Users of a 4000 rpm bench centrifuge also want to spin single 0.2 ml tubes in a rotor made for larger ones. This part fills the difference, and is put in and taken out by hand.

The tube has a rim of 7 mm. Below the rim its body is 6.0 mm across and straight for up to 9 mm, then a 17° cone. It should hang by its rim.

The rotor has eight holes of 11 mm, tilted 45°, with their mouths 15 mm apart. Each has a 45° lead-in, 12 mm across at the face. When spinning, the part in the hole can lean outward on a ring, which lies 5.6 mm off the hole's axis and 9.3 to 11.5 mm below its mouth.

A full tube of about 0.4 g, 27 mm from the spin axis, pulls with 0.0004 × 0.027 × 419² = 1.9 N. Parts are wiped with 70% ethanol. A machine takes eight, so 160,000 a year.

This is a sleeve that turns an 11 mm hole into one for a 0.2 ml tube. At 160,000 a year it is injection moulded, in PP, which ethanol does not harm.

Outside, it measures 10.8 mm under a 13 mm collar. The collar cannot enter the hole, and still clears its neighbour by over 1.5 mm. The sleeve is 14 mm long with its 1.2 mm collar, so it ends 12.8 mm below the seat, past the ring. If it ended above 9.3 mm, it could never reach the ring.

The bore opens at 6.6 mm, so the 7 mm rim rests on the face. It narrows from 6.3 to 6.1 mm at 9 mm deep, then to 4.7 mm at the open end. The tube's body and cone stay just clear, and the core draws out easily. The outside tapers too over the last 4 mm, which keeps the wall between about 1.8 and 2.4 mm.

The part in CadQuery (millimetres):

```python
"""Small adapter."""

from math import radians, tan
import cadquery as cq

lead_in = 0.5
pcr_hole, pcr_straight, pcr_cone = 6.2, 9, 17  # a 0.2 ml tube hangs by its rim of 7, its cone just clear
strip_lead_in = 0.2
sleeve_d, collar_d, collar_t, adapter_length = 10.8, 13, 1.2, 14


def turned(*points):
    """A solid of revolution about z from (radius, height) points."""
    return cq.Workplane("XZ").polyline(points).close().revolve(360, (0, 0), (0, 1))


def adapter(*bore):
    """A sleeve with the outside of a 1.5 ml tube, standing on its collar"""
    return turned(
        *bore,
        (min(bore[-1][0] + 1.8, sleeve_d / 2 - 0.2), adapter_length),
        (sleeve_d / 2 - 0.1, 10),
        (sleeve_d / 2, collar_t),
        (collar_d / 2, collar_t),
        (collar_d / 2, 0),
    )


bore = pcr_hole / 2

result = adapter(
    (bore + strip_lead_in, 0),
    (bore + 0.04, lead_in),
    (bore - 0.05, pcr_straight),
    (bore - (adapter_length - pcr_straight) * tan(radians(pcr_cone / 2)), adapter_length),
)
```
